Where a drone's arm enters its body, a landing levers the arm's end up against the deck with 375 N, 86.5 mm from the craft's centre, and the deck there is only 2 mm thick and 35 mm wide. A clamping piece is needed on top, 40,000 a year for two of the four corners, lying level on deck and arm; the arm is 30 mm wide and runs at 38° to the x axis. From the craft's centre, M3 screws with 6.9 mm heads and 4 mm dowels stand at (54.7, 56.7) and (68.2, 39.4), and 2.9 mm screws come up beside the arm at (89.3, 94.5) and (113.3, 63.7), reaching 8.5 mm above the deck; the piece must clear the body's raised middle, x below 50.2, and an upright wall between x = 61.3 and 63.7 that ends at y = 45.5.

The deck alone would bend about 5 mm beyond the screw heads: 375 × 5 = 1,900 N·mm on 35 x 2 mm is 80 MPa, too much for a moulding loaded at every landing. A plate 3 mm thick and 31 mm wide is (3/2)³ × 31/35, about three times, as stiff as the deck. It takes about three quarters of the moment, at roughly 31 MPa.

PA6-GF30, injection moulded, gives the plate and its bosses in one shot. The plate is 31 mm wide, just over the arm.

Its heel is stepped to pass the obstacles: the edges lie at x = 50.5 beside the raised middle and at x = 64 beside the wall, 0.3 mm clear of each. Rounded lobes keep material round both dowels.

The outer screws need depth to hold, so a boss rises 6 mm above the plate at each. That gives 9 mm for the 8.5 mm of screw. The dowel holes have 0.2 mm of play.

CAD program (FreeCAD, mm):

```python
"""Upper plate. For the front right and rear left arms."""

import FreeCAD as App
import Part
from FreeCAD import Vector
from math import cos, radians, sin, tan

ARM_ANGLE = 38  # from the cross axis
DRAFT, PIN_DRAFT = 1, 0.6
PLAY = 0.2
PILOT = 2.3
ROOT_SCREW, ROOT_SPREAD = 78, 22
SLEEVE = 4
SLEEVE_HOLE = SLEEVE + PLAY
PLATE, PLATE_WIDTH, PLATE_END = 3, 31, 145.5
POST_STATION, POST_SPREAD, POST, POST_HEIGHT = 128.5, 39, 6.4, 6
HEEL_LOBE = 4.5
UPPER_HEEL = [(57, 67), (50.5, 67), (50.5, 48), (64, 48), (64, 35), (71.5, 35)]  # x, y of the corners that lie on the deck


def slope(angle):
    return tan(radians(angle))


def from_root(x, y):
    """A point of the rear left quarter, along and across the arm from its root screws."""
    a = radians(ARM_ANGLE)
    return x * cos(a) + y * sin(a) - ROOT_SCREW, y * cos(a) - x * sin(a)


def peg(x, y, d, root, tip, draft=DRAFT):
    """A boss or cored pocket at x, y: d across at height root, narrowing toward tip above it."""
    height = tip - root
    return Part.makeCone(d / 2, d / 2 - height * slope(draft), height, Vector(x, y, root))


def bore(x, y, d, start, end):
    """A straight hole at x, y."""
    return Part.makeCylinder(d / 2, end - start, Vector(x, y, start))


def cored(x, y, d, mouth, floor):
    """A deep moulded hole at x, y, d across at half its depth."""
    return peg(x, y, d + (floor - mouth) * slope(PIN_DRAFT), mouth, floor, PIN_DRAFT)


def round_corners(shape, corners, radius):
    """Fillet the upright edges of the plate that stand at the given corners."""
    middles = [Vector(x, y, PLATE / 2) for x, y in corners]
    edges = [e for e in shape.Edges if any(e.CenterOfMass.distanceToPoint(m) < 0.01 for m in middles)]
    return shape.makeFillet(radius, edges)


PLATE_ROOT_HOLES = [(0, side * ROOT_SPREAD / 2) for side in (1, -1)]
PLATE_POSTS = [(POST_STATION - ROOT_SCREW, side * POST_SPREAD / 2) for side in (1, -1)]


def plate_blank(heel, kinks, lobes=()):
    """Origin between the root screws, x along the arm. lobes: the corners of the heel that run round the screws."""
    half, end = PLATE_WIDTH / 2, PLATE_END - ROOT_SCREW
    corners = [(end, -half), (end, half), (kinks[0] - ROOT_SCREW, half), *[from_root(*p) for p in heel], (kinks[1] - ROOT_SCREW, -half)]
    points = [Vector(x, y, 0) for x, y in corners]
    blank = Part.Face(Part.makePolygon(points + points[:1])).extrude(Vector(0, 0, PLATE))
    lobe_corners = [from_root(*heel[k]) for k in lobes]
    blank = round_corners(blank, lobe_corners, HEEL_LOBE)
    blank = round_corners(blank, [c for c in corners if c not in lobe_corners], 2.2)

    # round-ended bar across the plate, under both posts
    x, y, r = POST_STATION - ROOT_SCREW, POST_SPREAD / 2, POST / 2 + 0.3
    bar = Part.Wire([
        Part.LineSegment(Vector(x + r, -y, 0), Vector(x + r, y, 0)).toShape(),
        Part.Arc(Vector(x + r, y, 0), Vector(x, y + r, 0), Vector(x - r, y, 0)).toShape(),
        Part.LineSegment(Vector(x - r, y, 0), Vector(x - r, -y, 0)).toShape(),
        Part.Arc(Vector(x - r, -y, 0), Vector(x, -y - r, 0), Vector(x + r, -y, 0)).toShape(),
    ])
    blank = blank.fuse(Part.Face(bar).extrude(Vector(0, 0, PLATE))).removeSplitter()
    return round_corners(blank, [(x + i * r, j * half) for i in (1, -1) for j in (1, -1)], 2.5)


plate = plate_blank(UPPER_HEEL, (90, 83.5), (1, 4, 5))
plate = plate.makeChamfer(0.3, [e for e in plate.Edges if abs(e.CenterOfMass.z - PLATE) < 0.01])
plate = plate.fuse([peg(x, y, POST, PLATE, PLATE + POST_HEIGHT) for x, y in PLATE_POSTS]).removeSplitter()
holes = [cored(x, y, PILOT, 0, PLATE + POST_HEIGHT) for x, y in PLATE_POSTS]
holes += [bore(x, y, SLEEVE_HOLE, 0, PLATE) for x, y in PLATE_ROOT_HOLES]
plate = plate.cut(holes)

result = plate
Part.show(result)
```
